One finger should open the lid of a pool cleaner, yet it must stay shut when the robot is lifted out full of water and the lid pulls with 19 N. The latch rocks by 20 degrees on two 3 mm pins in a lid pocket 109 mm wide, whose floor is 16.5 mm below the pins; measured from their axis, the fixed catch has its underside 11.6 mm below and its edge 1.6 mm to the rear, and extends forward from there. The catch is 28 mm wide and 5 mm high, and its rear face leans forward, 60 degrees from level. The latch shuts against two stops on the pocket's floor, 23 to 39 mm either side of the middle, whose rear faces lie 3.9 mm behind the axis and whose tops lie 12 mm below it; two ribs beside the spring, 18.3 mm behind the axis, end its swing. A spring 6 mm across, rising 12 degrees to the rear, pushes forward with about 3 N on a point 15 mm behind and 10.5 mm below the axis. The finger comes from the rear; expect sun, chlorine and 30,000 a year.

The lid's pull must not turn the latch open, so the tongue meets the catch almost straight below the pins. The contact lies within 2.2 mm of the axis, and 19 N has hardly any lever there.

The tongue is 24 mm wide and reaches 3.8 mm under the catch. Swinging the latch by 20 degrees draws it back 4.2 mm, which clears the edge by 0.4 mm. That is tight, and depends on good pin holes. The tongue's underside and the catch's rear face both slope, so the lid can be pushed shut without touching the latch.

For the finger, a lip across the rear is undercut 6 mm deep and hooks slightly downward. Lifting it swings the tongue to the rear.

The spring sits on a tapered peg that lets it lean as the latch rocks. It pushes below the pins and so always closes the latch.

The body is moulded in ASA for the sun, and hollow from the front with walls of about 2 mm. The lip is solid, about 4.5 mm thick, and may show a sink mark on top. The spring's seat is solid too, 6 mm across and 5 mm deep, but a mark there is out of sight.

The part in FreeCAD (millimetres):

```python
"""Latch. The lime latch: lifting its lip swings the tongue out from under the fixed catch.
The origin is the robot's: x to its right, y forward, z up. The pins' axis lies at y = -44, z = 200."""

import math
import FreeCAD as App
import Part
from FreeCAD import Vector

DRAFT = 0.7
SLOPE = math.tan(math.radians(DRAFT))
SIDES = (1, -1)
LATCH_PIN = (3, 8)
LATCH_Y = -44
LATCH_Z = 200
LATCH_X = 53.6
SPRING_PEG = (4.4, 3)
SPRING_Y, SPRING_Z = (-77.2, -59), (193.5, 189.5)  # its seats on the lid and on the latch: it slopes, so that it pushes below the latch's pins over the whole swing


def on_xz(points, y):
    return [Vector(u, y, v) for u, v in points]


def on_yz(points, x):
    return [Vector(x, u, v) for u, v in points]


def outline(points, radius=0, rounded=()):
    """A closed polygon, with the corners whose numbers are in rounded filleted."""
    ends, arcs = [], []
    for k, p in enumerate(points):
        if k not in rounded:
            ends.append((p, p))
            continue
        a = (points[k - 1] - p).normalize()
        b = (points[(k + 1) % len(points)] - p).normalize()
        half = a.getAngle(b) / 2
        reach = radius / math.tan(half)
        middle = p + (a + b).normalize() * (radius / math.sin(half) - radius)
        ends.append((p + a * reach, p + b * reach))
        arcs.append((k, middle))
    arcs = dict(arcs)
    edges = []
    for k, (start, end) in enumerate(ends):
        if k in arcs:
            edges.append(Part.Arc(start, arcs[k], end).toShape())
        edges.append(Part.LineSegment(end, ends[(k + 1) % len(ends)][0]).toShape())
    return Part.Wire(edges)


def ruled(*wires):
    return Part.makeLoft(list(wires), True, True)


def post(d, y0, y1, z, draft=DRAFT):
    """A boss along y: d across at y0, narrower toward y1."""
    length = abs(y1 - y0)
    end = d / 2 - length * math.tan(math.radians(draft))
    return Part.makeCone(d / 2, end, length, Vector(0, y0, z), Vector(0, y1 - y0, 0))


def shifted(points, by):
    """An anticlockwise polygon, with each side moved inward."""
    out = []
    for k, p in enumerate(points):
        sides = [(points[k - 1], p), (p, points[(k + 1) % len(points)])]
        normals = [Vector(a[1] - b[1], b[0] - a[0], 0).normalize() for a, b in sides]
        move = (normals[0] + normals[1]) * (by / (1 + normals[0].dot(normals[1])))
        out.append((p[0] + move.x, p[1] + move.y))
    return out


def mirrored(points):
    """A polygon from its right half, listed from the bottom up."""
    return [*points, *((-x, y) for x, y in reversed(points))]


def spring_peg(y, z, way):
    """Tapered, so that the spring can lean on it."""
    d, length = SPRING_PEG
    return post(d, y - 0.5 * way, y + length * way, z, 11)


LATCH_SECTION = [(-58.5, 186.2), (-40, 186), (-40, 212.4), (-52.5, 210), (-55, 207.4), (-55, 203)]
FINGER_HOLLOW = [(-59.5, 184.4), (-48.2, 204), (-49.4, 206.2), (-54.2, 203.7), (-55.5, 205), (-60, 205), (-64, 184.4)]  # 6 mm deep behind a lip that hooks down 28 degrees


def latch_body(inset):
    section = [(-58.5 + 1.6 * inset, 186.2 + inset), (-30, 185.9 + inset), (-30, 214.2 - inset), (-48.2 + inset, 211.1 - inset), (-48 + inset, 204)] if inset else LATCH_SECTION
    corners = shifted(mirrored([(41, 185), (LATCH_X, 196.5), (LATCH_X, 215)]), inset)
    fronts = [outline(on_xz(shifted(corners, (y - 29) * SLOPE), -y), 7 - inset, (1, 4)) for y in (29, 60)]
    side = outline(on_yz(section, -60), 2.5, () if inset else (3, 4))
    return Part.Face(side).extrude(Vector(120, 0, 0)).common(ruled(*fronts))


def finger_hollow(side):
    """One half of the hollow under the lip."""
    return ruled(*(outline(on_yz(shifted(FINGER_HOLLOW, -x * 0.009), side * x), 1, (1, 2, 3)) for x in (0, 80)))


def latch_notches():
    """They leave the tongue standing in the middle; their rear ends meet the pocket's stops."""
    notches = []
    for side in SIDES:
        points = [(side * 12, 180), (side * 60, 180), (side * 60, 195), (side * 12, 195)][::side]
        notches.append(ruled(*(outline(on_xz(shifted(points, (y - 30) * SLOPE), -y)) for y in (30, 47.9))))
    return notches


def latch_holes():
    return [Part.makeCylinder((LATCH_PIN[0] + 0.25) / 2, 70 - (LATCH_X - 4), Vector(side * (LATCH_X - 4), LATCH_Y, LATCH_Z), Vector(side, 0, 0)) for side in SIDES]


latch = latch_body(0)
for tool in [latch_body(2), *(finger_hollow(side) for side in SIDES)]:
    latch = latch.cut(tool)
for notch in latch_notches():
    latch = latch.cut(notch)
tongue = outline(on_yz([(-45, 185), (-30, 185), (-30, 190), (-41.8, 190), (-41.8, 187.4)], -13))
latch = latch.cut(Part.Face(tongue).extrude(Vector(26, 0, 0)))
latch = latch.fuse(post(6, -54, SPRING_Y[1], SPRING_Z[1])).fuse(spring_peg(SPRING_Y[1], SPRING_Z[1], -1))  # the spring's seat and peg
for hole in latch_holes():
    latch = latch.cut(hole)

result = latch.removeSplitter()
Part.show(result)
```
